An overhead light barrier looks straight down on a wafer conveyor and needs a reflector below it. This arm holds the reflector, a self-adhesive dot 17 mm across, facing up.

The arm is fixed to the vertical wall of a bracket. Measure x from that wall, y rearward from the conveyor's centreline, and z from the wall's top edge, in mm.

- **Threads in the wall:** two M4, 8.5 deep, at y 3 and 13.5, z −10.
- **Beam:** at x 35, y 12.5.
- **Room:** a vacuum chuck passes overhead with its underside at z 14. Keep at least 3 clear of it.

When the belts are set up at the works, the bracket may end up to 4 away from the beam's side or 2 towards it. The arm moves with it, and the beam must still meet the dot. It carries nothing but the dot. The room is dry, with occasional wafer splinters. 120 a year.

With no load but the dot, 1 mm sheet is enough. I use stainless 304, laser-cut with one bend, because its cut edges need no coating in a dry room. It is only tumbled.

The upright flange is 25 mm wide and 15 mm high, with two 4.5 mm holes for the M4 screws. Two screws keep the arm from swinging out of the beam.

The top lies level with the wall's edge. With the 0.5 mm dot on it, 13.5 mm remain to the chuck.

From the bend, the arm narrows to a strip 15 mm wide. Near its end is a round pad, centred on the beam at x 35, y 12.5. The pad has the dot's own diameter, so its free edge shows where to stick the dot.

The arm needs no slots for adjustment. If the bracket is set 4 mm off, the beam still falls inside the dot's radius of 8.5 mm.

The model, in OpenSCAD:

```openscad
// Entry reflector arm. Origin on the drive bracket's upper right edge.

$fn = 96;
eps = 0.01;

CLEARANCE = 4.5;  // M4
BEAM_Y = 12.5;
BRACKET_X = -191.5;
BRACKET_L = 40;
SHEET_T = 1;
BEND_R = 1;
DOT_D = 17;
FOLD = BEND_R + SHEET_T;
FLANGE_H = 15;
REFLECTOR_SCREW_DROP = 10;
ENTRY_DOT_X = -136.5;
ENTRY_FLANGE = [-5, 20];
ENTRY_SCREWS = [3, 13.5];
ENTRY_ROOT = 7;
ENTRY_EDGE = 10;

dot = ENTRY_DOT_X - BRACKET_X - BRACKET_L / 2;
front = ENTRY_FLANGE[0];
back = ENTRY_FLANGE[1];
tip = dot + DOT_D / 2 + 0.5;
corner_r = 2;
root_r = 1;

// Points of a quarter arc between two angles.
function arc(centre, r, from, to) =
    let (steps = $fn / 4)
    [for (i = [0:steps])
        let (a = from + (to - from) * i / steps)
        centre + r * [cos(a), sin(a)]];

// The fold and upright leg of a reflector arm. In the profile, x runs away from the wall and y up to the arm's top at zero.
module bent_flange(width, screws) {
    difference() {
        translate([0, back, 0])
            rotate([90, 0, 0])
                linear_extrude(width)
                    polygon(concat(
                        [[0, -FLANGE_H], [SHEET_T, -FLANGE_H]],
                        arc([FOLD, -FOLD], BEND_R, 180, 90),
                        [[FOLD + eps, -SHEET_T], [FOLD + eps, 0]],
                        arc([FOLD, -FOLD], FOLD, 90, 180)
                    ));
        for (y = screws)
            translate([-eps, y, -REFLECTOR_SCREW_DROP])
                rotate([0, 90, 0])
                    cylinder(d = CLEARANCE, h = SHEET_T + 2 * eps);
    }
}

module arm() {
    translate([0, 0, -SHEET_T])
        linear_extrude(SHEET_T) {
            polygon(concat(
                [[FOLD, front]],
                arc([tip - corner_r, front + corner_r], corner_r, -90, 0),
                [[tip, ENTRY_EDGE]],
                arc([ENTRY_ROOT + corner_r, ENTRY_EDGE + corner_r], corner_r, 270, 180),
                arc([ENTRY_ROOT - root_r, back - root_r], root_r, 0, 90),
                [[FOLD, back]]
            ));
            translate([dot, BEAM_Y])
                circle(d = DOT_D);
        }
}

union() {
    arm();
    bent_flange(back - front, ENTRY_SCREWS);
}
```
